Each armrest of a power chair stands on one upright that can be set to four heights, 20 mm apart. Datum: the socket bolt's axis, at the highest setting.

- Socket: square, 26 mm inside, open at both ends, from 45 mm below to 23 mm above the datum. One M6 bolt crosses it from side to side.
- A steel cross tie, 25 mm square, is welded to the upright's rear face, centred 125 mm above the datum. It is screwed to the seat's carriage.
- The armrest bar, 20 mm wide, rests on the upright's top at 169 mm. Two pivot plates, 25 mm apart, are welded to its sides there.
- Load: 735 N down and 195 N outward on the armrest, 360 mm ahead of the upright.
- Rain and mud.
- 20 a year.

The load ahead of the post bends it by 735 N × 0.36 m = 265 N m, most of all at the tie. A 25 × 25 × 3 mm tube with its rounded corners has a section modulus of about 1,590 mm³, so that is 167 MPa. In S355 this leaves a factor of about two; the outward push adds little.

The tube's outside also suits its neighbours. It slides in the 26 mm socket with 1 mm of play, which leaves room for the coating, and fills the gap between the pivot plates.

It is sawn to 201 mm. The armrest bar rests straight on the sawn top. Four 6.6 mm holes, 32, 52, 72 and 92 mm from the lower end, give the four heights. They pass through the side walls, at the neutral line for the main bending, where they weaken the post least. Powder coating follows when the arm frame has been welded.

The model, in build123d:

```python
"""Arm post. z runs up from the middle of its lower end, 32 mm below the socket bolt's axis at the highest setting; x runs from side to side. SEAT_Z, SOCKET_BOLT_Z and ARM_Z are heights above the floor."""

from functools import cache
from build123d import *

CLEAR = {3: 3.4, 4: 4.5, 5: 5.5, 6: 6.6, 8: 9, 10: 10.2}  # holes for screws; tapped holes stand at the thread's size
TUBE_WALL = 3
TUBE_R = 4
SEAT_Z = 840
ARM_POST = 25
SOCKET_BOLT_Z, ARM_HOLE_STEP, ARM_HOLES = 862, 20, 4  # the armrests stand at the highest of four heights
ARM_BAR = (20, 30)
ARM_Z = 1046
X = Vector(1, 0, 0)
Z = Vector(0, 0, 1)
DOWN = (Align.CENTER, Align.CENTER, Align.MAX)
CUT = Mode.SUBTRACT


def place(origin, z=Z, x=None):
    return Location(Plane(origin, x_dir=x, z_dir=z))


def box_section(w, h, wall, r=0):
    with BuildSketch() as section:
        for inset, mode in ((0, Mode.ADD), (wall, CUT)):
            if r > inset:
                RectangleRounded(w - 2 * inset, h - 2 * inset, r - inset, mode=mode)
            else:
                Rectangle(w - 2 * inset, h - 2 * inset, mode=mode)
    return section.sketch


def drill(d, depth, way, *mouths):
    """Holes into the open part, whose mouths look along way."""
    with Locations(*[place(m, way) for m in mouths]):
        Cylinder(d / 2, depth, align=DOWN, mode=CUT)


ARM_POST_LOW, ARM_POST_TOP = SEAT_Z - 10, ARM_Z - ARM_BAR[1] / 2


@cache
def make_arm_post():
    with BuildPart() as part:
        extrude(box_section(ARM_POST, ARM_POST, TUBE_WALL, TUBE_R), ARM_POST_TOP - ARM_POST_LOW)
        drill(CLEAR[6], ARM_POST, X, *[(ARM_POST / 2, 0, SOCKET_BOLT_Z - ARM_POST_LOW + k * ARM_HOLE_STEP) for k in range(ARM_HOLES)])
    return part.part


result = make_arm_post()
```
